One end of a cutting machine's cross beam must be able to skew slightly on the truck that carries it, and to slide a little along the beam. This pin links the two.

Heights are from the underside of the truck plate:
- 0 to 12 mm: a slot in the plate, 12.3 mm wide.
- 20 to 28 mm: a ball bearing in a block under the beam, 12 mm bore, inner ring 17.1 mm outside.
- 32 mm: the beam's underside, which closes the space above.
- Below 0: a 2.5 mm washer, then a pair of disc springs with 12.2 mm bore, to be held pressed at 2.6 mm. There is free space for 80 mm.

The truck pushes on the pin across the slot with up to 600 N. Once the beam is on, tools reach the pin only from below. Build rate: 120 a year.

Everything hangs from the bearing's inner ring, so the pin has a head on top and is closed from below. The head is 16 mm across, less than the ring's 17.1 mm, so it can't rub on the outer ring. At 3 mm thick it stays 1 mm under the beam.

The shank is 11.99 mm, a sliding fit in the bearing. The push acts 18 mm below the bearing's middle: 32 × 600 × 18 / (π × 12³) = 64 MPa, which free-cutting steel carries easily.

From the plate's underside down, the pin has an M12 thread 22 mm long. Washer, discs and a 14.4 mm lock nut take 19.5 mm of it. Because the head is buried, a 4 mm hexagon socket in the lower end holds the pin while the nut is turned.

It is turned from bar and blackened; the socket is broached.

The model, in CadQuery:

```python
"""Pivot pin."""

import math
import cadquery as cq

DRILL_POINT = 0.3  # per diameter: a 118 degree point

PLATE_T = 12
RISER_T = 20
PIVOT_D = 12
PIVOT_SEAT = 12
PIVOT_TIP = -22
B6001 = (12, 28, 8, 17.1)


def hex_socket(body, across, z):
    """A drilled and broached socket for a hex key, as deep as it is wide, in the end face at that place."""
    key = cq.Workplane("XY", origin=(0, 0, z)).polygon(6, across / math.cos(math.pi / 6)).extrude(across)
    depth = across + 2
    drill = turned((0, z), (across / 2, z), (across / 2, z + depth), (0, z + depth + DRILL_POINT * across))
    return body.cut(key).cut(drill)


def turned(*profile):
    """Revolves (radius, z) about Z."""
    return cq.Workplane("XZ").polyline(profile).close().revolve(360, (0, 0), (0, 1))


PIN_KEY = 4
PIVOT_HEAD = PLATE_T + RISER_T - PIVOT_SEAT + B6001[2]
PIVOT_PIN = [(0, PIVOT_TIP), (5, PIVOT_TIP), (PIVOT_D / 2 - 0.005, PIVOT_TIP + 1), (PIVOT_D / 2 - 0.005, PIVOT_HEAD), (8, PIVOT_HEAD),
             (8, PIVOT_HEAD + 2.5), (7.5, PIVOT_HEAD + 3), (0, PIVOT_HEAD + 3)]

result = hex_socket(turned(*PIVOT_PIN), PIN_KEY, PIVOT_TIP)
```
